This piece closes the back of an arm drive in a small humanoid. It carries the rotor's rear bearing, an encoder wheel and the driver board, whose heat it must take away. Eight per robot make 1,600 a year.

Datum: motor axis and the housing's rear face. The housing is 56 mm outside with a 48 mm bore, and has M2 threads at radius 26, at 0, 90, 120, 240 and 270 degrees. In front of the face:
- rotor bearing 6 x 13 x 5, from 1.5 to 6.5 mm, free to slide on a wave washer that needs 0.5 mm behind it
- winding, 33 to 44 mm in diameter, ending at 1.5 mm
- stator stack, 48 mm in diameter, and the rotor's magnets, 26 to 31 mm, both ending at 3.5 mm
- the rotor's hub, inside the magnets, ending at 7.5 mm.

Behind it:
- two encoder gears up to 14 mm across, from 0.6 to 2.5 mm, one on the axis and one 13 mm out at 115 degrees, in a 2 x 5 x 2.5 bearing
- the 46 mm board at 4.5 mm, with M2 screws at radius 20, at 90 and 270 degrees
- three phase leads at radius 20, at 0 and ±20 degrees
- a lid that stands on the shield's rim at 2 mm, with its screws through the shield at 0, 120 and 240 degrees. On half the drives it carries the joint's second bearing, and is centred on a 47 mm shoulder of the shield.

The rotor bearing must run true to the stator, so its seat and the spigot that enters the housing are turned in one piece. 6061 turns well and carries heat from the board to the housing.

The spigot is 3 mm high, 0.5 mm short of the stack. Behind the winding I sink the disc to 1 mm ahead of the datum, which clears the end turns by 0.5 mm. The middle stays full to radius 16.2, because the encoder wheel's bearing needs that depth. It clears the magnets by 0.5 mm, and the end turns round it by 0.3 mm. The rotor bearing's seat is 13.014 mm, so that the ring slides and the washer can push it.

From behind, a milled pocket of two 7.5 mm radii takes both gears with 0.5 mm to spare round the larger. The board lies on a raised ring, 35 to 47 mm in diameter, which gives it a broad path for heat and holds its screw threads. The ring's outside centres the lid. The phase leads pass through 3.6 mm holes.

CAD program (FreeCAD, mm):

```python
"""Small end shield."""

import math
import FreeCAD as App
import Part
from FreeCAD import Vector

PLAY, TIGHT, LEAD = 0.04, 0.02, 0.5  # a pilot's clearance, twice the interference of the encoder wheel's bearing, a lead-in chamfer
ROTOR_BEARING = (6, 13, 5)
WHEEL_BEARING = (2, 5, 2.5)
BEARING_FIT = 0.014  # here the clearance of the rotor bearing's outer ring, which slides
SLIDING_SEAT = (ROTOR_BEARING[1] + BEARING_FIT) / 2
SHIELD_FLANGE, SHIELD_SPIGOT, REAR_BEARING, LEDGE = 2, 3, 1.5, 2.5
ENCODER_MODULE = 0.4
PINION_TEETH = 32
WHEEL_TEETH = 33
ENCODER_GEARS = (-2.5, -0.6)
shield_boss, shield_floor, wheel_angle = 16.2, 1, 115
board_d, ledge_d, board_screw, board_r, board_angles = 46, 35, 2, 20, (90, 270)
cover_screw, cover_angles, shield_angles = 2, (0, 120, 240), (90, 270)
phase_angles, phase_hole, phase_r = (-20, 0, 20), 3.6, 20
od, stator = 56, 48


def polar(r, angle):
    return Vector(r * math.cos(math.radians(angle)), r * math.sin(math.radians(angle)), 0)


def ring_of(r, angles):
    return [polar(r, a) for a in angles]


def half_section(*corners):
    """Half the section of a round piece, from corners (r, z) or (r, z, chamfer)."""
    points = []
    for before, here, after in zip(corners[-1:] + corners[:-1], corners, corners[1:] + corners[:1]):
        p = Vector(here[0], 0, here[1])
        if len(here) == 3:
            for q in (before, after):
                points.append(p + (Vector(q[0], 0, q[1]) - p).normalize() * here[2])
        else:
            points.append(p)
    return Part.Face(Part.makePolygon(points + points[:1]))


def turned(*corners):
    return half_section(*corners).revolve(Vector(0, 0, 0), Vector(0, 0, 1), 360)


def belt(start, end, r):
    """The outline that runs anticlockwise round two circles of radius r."""
    along = (end - start).normalize() * r
    side = Vector(-along.y, along.x, 0)
    return Part.Face(Part.Wire([
        Part.LineSegment(start - side, end - side).toShape(),
        Part.Arc(end - side, end + along, end + side).toShape(),
        Part.LineSegment(end + side, start + side).toShape(),
        Part.Arc(start + side, start - along, start - side).toShape(),
    ]))


def holes(z, points, d, depth, lead=0):
    """Holes that go down from a face at z, with a lead-in if they fit."""
    mouth = [(d / 2, -lead), (d / 2 + lead, 0)] if lead else [(d / 2, 0)]
    tool = turned((0, 0), (0, -depth), (d / 2, -depth), *mouth)
    return [tool.translated(p + Vector(0, 0, z)) for p in points]


def shield_blank():
    """z = 0 lies on the housing. The rear bearing slides in its seat, on a wave washer."""
    seat, top, spigot, face, ledge = SLIDING_SEAT, REAR_BEARING + ROTOR_BEARING[2], (stator - PLAY) / 2, -SHIELD_FLANGE, (board_d + 1) / 2
    return turned((4.5, face), (4.5, REAR_BEARING - 0.5), (seat, REAR_BEARING - 0.5), (seat, top, LEAD), (seat + 2, top), (seat + 2, SHIELD_SPIGOT), (spigot, SHIELD_SPIGOT, 0.3), (spigot, 0), (od / 2 - 0.1, 0),
                  (od / 2 - 0.1, face), (ledge, face), (ledge, face - LEDGE, 0.3), (ledge_d / 2, face - LEDGE), (ledge_d / 2, face))


face, top = -SHIELD_FLANGE, -SHIELD_FLANGE - LEDGE
wheel = polar(ENCODER_MODULE * (PINION_TEETH + WHEEL_TEETH) / 2, wheel_angle)
room = ENCODER_MODULE * (WHEEL_TEETH / 2 + 1) + 0.5
rim_r = (od + stator) / 4

floor = Vector(0, 0, shield_floor)
trough = Part.makeCylinder((stator - 3) / 2, SHIELD_SPIGOT - shield_floor, floor)
trough = trough.cut(Part.makeCylinder(shield_boss, SHIELD_SPIGOT - shield_floor, floor))
gear_room = belt(Vector(0, 0, 0), wheel, room).extrude(Vector(0, 0, ENCODER_GEARS[1] + 0.3 - top))
gear_room.translate(Vector(0, 0, top))

tools = [trough, gear_room]
tools += holes(SHIELD_SPIGOT, [wheel], WHEEL_BEARING[1] - TIGHT / 2, SHIELD_SPIGOT - face, 0.2)
tools += holes(0, ring_of(rim_r, [*cover_angles, *shield_angles]), cover_screw + 0.2, SHIELD_FLANGE)
tools += holes(shield_floor, ring_of(board_r, board_angles), board_screw, shield_floor - top)
tools += holes(shield_floor, ring_of(phase_r, phase_angles), phase_hole, shield_floor - top)

part = shield_blank()
for tool in tools:
    part = part.cut(tool)

result = part.removeSplitter()
Part.show(result)
```
